This frame carries a tilting camera on a quadcopter's nose, outdoors, 1,000 a year; from the tilt axis (x left, y aft, z up) the camera is 45.4 mm wide, swings 21.4 mm aft, and turns on an 8 x 16 x 5 mm bearing with its inner face at x = 24.8. On the right a servo, 22.8 x 12.2 mm, centred 5.6 mm from the axis along a line 35° above aft, seats at x = -33.3 on screws 28 mm apart and stalls at 0.22 N m, while the camera's 3.5 mm stop pin sweeps at radius 23 from 15° aft of upright to level ahead. Four soft balls, for 5 mm holes in a 2 mm wall, hang it from a leg at y = 29, at x = ±17.5, z = -1 and 23; covers screw on at y, z = (12, 13), (19.5, 25) left and (-10, 8), (3, 30) right, and leads pass aft. The servo goes in from the right with its horn on, which points up, 7 mm wide at the axis and 17.3 mm from there to its tip. The aircraft's bottom plate starts at y = 23, where it is 35 mm wide, its underside at z = 34.5, and the leg has a window 22 mm wide in its middle, from z = -26 to 4.

The yoke must keep bearing and servo in line, so I mould it in PA6 with 30% glass, which is stiff. Moulding alone won't hold a bearing fit. The seat is therefore bored afterwards to 15.96 mm, a light press for the 16 mm ring, against a 1 mm shoulder.

Two arms, 2.5 mm thick on the left and 3 mm on the right, join at a bridge. It is 2 mm thick, as the balls need, and its front at y = 23 leaves 1.6 mm behind the swinging camera. The balls' lips stand 1 mm in front of it and leave 0.6 mm; the edge of the hood at its top leaves 0.9 mm with the camera 15° up, and 0.5 mm on the stop. That is enough, as camera and yoke move together on the balls. The arms end at y = 27, so the yoke can move 2 mm on its balls before it meets the leg.

At stall the servo's screws see 0.22 / 0.028 = 8 N each, which small bosses carry. The stop runs in a 4.2 mm slot through the right arm, a degree longer than the travel at each end. A 12 x 10 mm window in the bridge passes the leads.

The model, in CadQuery:

```python
"""Yoke."""

import math
import cadquery as cq

TILT_UP, TILT_DOWN = 15, 90
FINE_DRAFT = 0.6
PILOT = 1.7
BEARING = (8, 16, 5)                    # 688-2RS; its outer face lies open to the weather
BEARING_X = 24.8
YOKE_LEFT, YOKE_RIGHT = (23.7, 26.2), (-28, -31)    # inner and outer face of each arm
ARM_BACK, YOKE_TOP, YOKE_LOW = 27, 35, 7.5      # the arms end 2 short of the leg
YOKE_BACK, YOKE_T, BRIDGE_LOW = 25, 2, -5.5     # the bridge between them
HOOD = [(YOKE_BACK, 31), (18, YOKE_TOP), (18, 32.8), (YOKE_BACK - YOKE_T, 29.8)]     # y, z; it slopes away 2 under the plate's nose
LEFT_ARM = [(0, 0, 14), (ARM_BACK - 3, YOKE_LOW + 1, 3), (ARM_BACK - 3, YOKE_TOP - 3, 3), (18, YOKE_TOP - 3, 3)]       # y, z, r
SERVO_BOX = [(-20, -8, 5), (4, -8, 5), (21, 5, 5), (21, 14.5, 5), (5, 33, 5), (-27.5, 20.5, 5)]
PIVOT_COVER_X = 32
SERVO_COVER_SCREWS, PIVOT_COVER_SCREWS = [(-10, 8), (3, 30)], [(12, 13), (19.5, 25)]
SERVO_ANGLE = 35
SERVO_SEAT = -33.3
SERVO_BODY, SERVO_OFFSET, SERVO_PITCH = (22.8, 12.2, 22.5), 5.6, 28    # micro servo
HORN = [(0, 0, 3.5), (15, 0, 2.3)]
HORN_ANGLE = 90
STOP_RADIUS, STOP_ANGLE, STOP_SLOT_W = 23, 90, 4.2
STOP_SLEEVE = (3.5, 2.3, 5)
BEARING_SEAT = BEARING[1] - 0.04        # bored after moulding, for a press fit
SERVO_LEAD, SERVO_LEAD_WAY = (17.6, 18.6), (7, 5.6)     # passes the servo's plug, 5 x 4.15
DAMPERS = [(x, z) for z in (-1, 23) for x in (-17.5, 17.5)]
DAMPER_HOLE = 5
sin, cos, tan = (lambda a, f=f: f(math.radians(a)) for f in (math.sin, math.cos, math.tan))


def across(y):
    """The plane at y with x across and z up; its normal points forward."""
    return cq.Workplane("XZ", origin=(0, y, 0))


def side(x):
    """The plane at x with y along and z up; its normal points to the aircraft's left."""
    return cq.Workplane("YZ", origin=(x, 0, 0))


def polar(radius, angle):
    return radius * cos(angle), radius * sin(angle)


def belt(plane, circles):
    """The outline drawn tight round circles (x, y, r), which are listed anticlockwise."""
    def rim(circle, angle):
        x, y, r = circle
        return x + r * cos(angle), y + r * sin(angle)

    pairs = list(zip(circles, circles[1:] + circles[:1]))
    normals = [
        math.degrees(math.atan2(b[1] - a[1], b[0] - a[0]) - math.acos((a[2] - b[2]) / math.dist(a[:2], b[:2])))
        for a, b in pairs
    ]
    outline = plane.moveTo(*rim(circles[0], normals[-1]))
    for k, (a, b) in enumerate(pairs):
        middle = normals[k - 1] + (normals[k] - normals[k - 1]) % 360 / 2
        outline = outline.threePointArc(rim(a, middle), rim(a, normals[k])).lineTo(*rim(b, normals[k]))
    return outline.close()


def post(plane, spots, diameter, length, draft=FINE_DRAFT):
    """Round posts that stand on a plane at the given spots; a negative length goes the other way, a negative draft widens."""
    far = diameter / 2 - abs(length) * tan(draft)
    cone = cq.Solid.makeCone(
        diameter / 2, far, abs(length), cq.Vector(0, 0, 0), cq.Vector(0, 0, math.copysign(1, length))
    )
    return plane.pushPoints(spots).eachpoint(lambda loc: cone.moved(loc), True)


def rounded(width, height, radius):
    return cq.Sketch().rect(width, height).vertices().fillet(radius)


SERVO_SPOTS = [polar(SERVO_OFFSET + i * SERVO_PITCH / 2, SERVO_ANGLE) for i in (-1, 1)]


def stop_slot(plane):
    """The arc in which the camera's stop sleeve runs, a degree past each software limit."""
    spare = 1 - math.degrees((STOP_SLOT_W - STOP_SLEEVE[0]) / 2 / STOP_RADIUS)
    start, end = STOP_ANGLE - TILT_UP - spare, STOP_ANGLE + TILT_DOWN + spare
    middle = (start + end) / 2
    inner, outer = STOP_RADIUS - STOP_SLOT_W / 2, STOP_RADIUS + STOP_SLOT_W / 2
    return (
        plane.moveTo(*polar(outer, start))
        .threePointArc(polar(outer, middle), polar(outer, end))
        .tangentArcPoint(polar(inner, end), relative=False)
        .threePointArc(polar(inner, middle), polar(inner, start))
        .tangentArcPoint(polar(outer, start), relative=False)
        .close()
    )


def yoke_openings(plane, depth):
    """What the right arm lets through: the servo's head and horn, its plug and the stop sleeve."""
    head = rounded(SERVO_BODY[0] + 0.4, SERVO_BODY[1] + 0.4, 0.5).moved(
        cq.Location(cq.Vector(*polar(SERVO_OFFSET, SERVO_ANGLE), 0), cq.Vector(0, 0, 1), SERVO_ANGLE)
    )
    horn = [(*polar(x, HORN_ANGLE), r + 0.4) for x, _, r in HORN]
    plug = rounded(*SERVO_LEAD_WAY, 1).moved(
        cq.Location(cq.Vector(*SERVO_LEAD, 0), cq.Vector(0, 0, 1), SERVO_ANGLE + 90)
    )
    return (
        plane.placeSketch(head).extrude(depth)
        .union(belt(plane, horn).extrude(depth))
        .union(plane.placeSketch(plug).extrude(depth))
        .union(stop_slot(plane).extrude(depth))
    )


YOKE_GATE_D = 3.5                       # a pad for the sprue, opposite the leg's window
YOKE_ROOT = 0.8                         # radius between arms and bridge
YOKE_WINDOW = (12, 18, 28)              # width, sill and top of the way for the leads
WELL_X = YOKE_RIGHT[1] - 3              # where the servo cover's wells seat
BOSS_X = PIVOT_COVER_X - 2.5            # where the pivot cover's dimples seat


def yoke_gap():
    """The room between the arms, which opens both ways from the bridge."""
    waist = YOKE_BACK - YOKE_T / 2
    corners = [(x, y) for x, ys in ((YOKE_LEFT[0], (-60, waist, 50)), (YOKE_RIGHT[0], (50, waist, -60))) for y in ys]
    points = [(x + math.copysign(1, x) * (abs(y - waist) - waist) * tan(FINE_DRAFT), y) for x, y in corners]
    return cq.Workplane("XY").polyline(points).close().extrude(70, both=True)


(left_in, left_out), (right_in, right_out), front = YOKE_LEFT, YOKE_RIGHT, YOKE_BACK - YOKE_T

arms = (
    belt(side(left_out), LEFT_ARM).extrude(-3.2)
    .union(
        belt(side(right_out), SERVO_BOX).extrude(3.7)
        .union(belt(side(right_out), [(4, 20, 3), *LEFT_ARM[1:]]).extrude(3.7))
    )
    .cut(yoke_gap())
)
bridge = (
    side(right_in - 0.5)
    .polyline([(front, BRIDGE_LOW), (YOKE_BACK, BRIDGE_LOW), *HOOD])
    .close()
    .extrude(left_in - right_in + 1)
)
yoke = (
    arms.union(bridge)
    .edges("|Z")
    .filter(lambda e: abs(e.Center().y - front) < 0.01 and right_in < e.Center().x < left_in)
    .fillet(YOKE_ROOT)
)
yoke = (
    yoke
    .union(post(across(YOKE_BACK), [(0, 0)], YOKE_GATE_D, YOKE_BACK - ARM_BACK))
    .union(post(side(left_out), [(0, 0)], BEARING[1] + 4.6, BEARING_X + BEARING[2] - left_out))
    .union(post(side(left_out), PIVOT_COVER_SCREWS, 4.6, BOSS_X - left_out))
    .union(post(side(right_out), SERVO_SPOTS, 4.6, SERVO_SEAT - right_out))
    .union(post(side(right_out), SERVO_COVER_SCREWS, 4.6, WELL_X - right_out))
)
yoke = (
    yoke
    .cut(side(BEARING_X).circle(BEARING_SEAT / 2).extrude(6))
    .cut(post(side(BEARING_X + BEARING[2] - 0.8), [(0, 0)], BEARING[1] - 0.8, 1, -45))       # lead-in
    .cut(side(BEARING_X).circle((BEARING[1] - 2) / 2).extrude(-3))
    .cut(side(BOSS_X).pushPoints(PIVOT_COVER_SCREWS).circle(PILOT / 2).extrude(-7))
    .cut(side(WELL_X).pushPoints(SERVO_SPOTS + SERVO_COVER_SCREWS).circle(PILOT / 2).extrude(7))
    .cut(yoke_openings(side(WELL_X), 6.5))
    .cut(across(YOKE_BACK + 1).pushPoints(DAMPERS).circle(DAMPER_HOLE / 2).extrude(4))
    .cut(
        across(YOKE_BACK + 1)
        .placeSketch(
            rounded(YOKE_WINDOW[0], YOKE_WINDOW[2] - YOKE_WINDOW[1], 2)
            .moved(cq.Location(cq.Vector(0, sum(YOKE_WINDOW[1:]) / 2, 0)))
        )
        .extrude(4)
    )
)

result = yoke
```
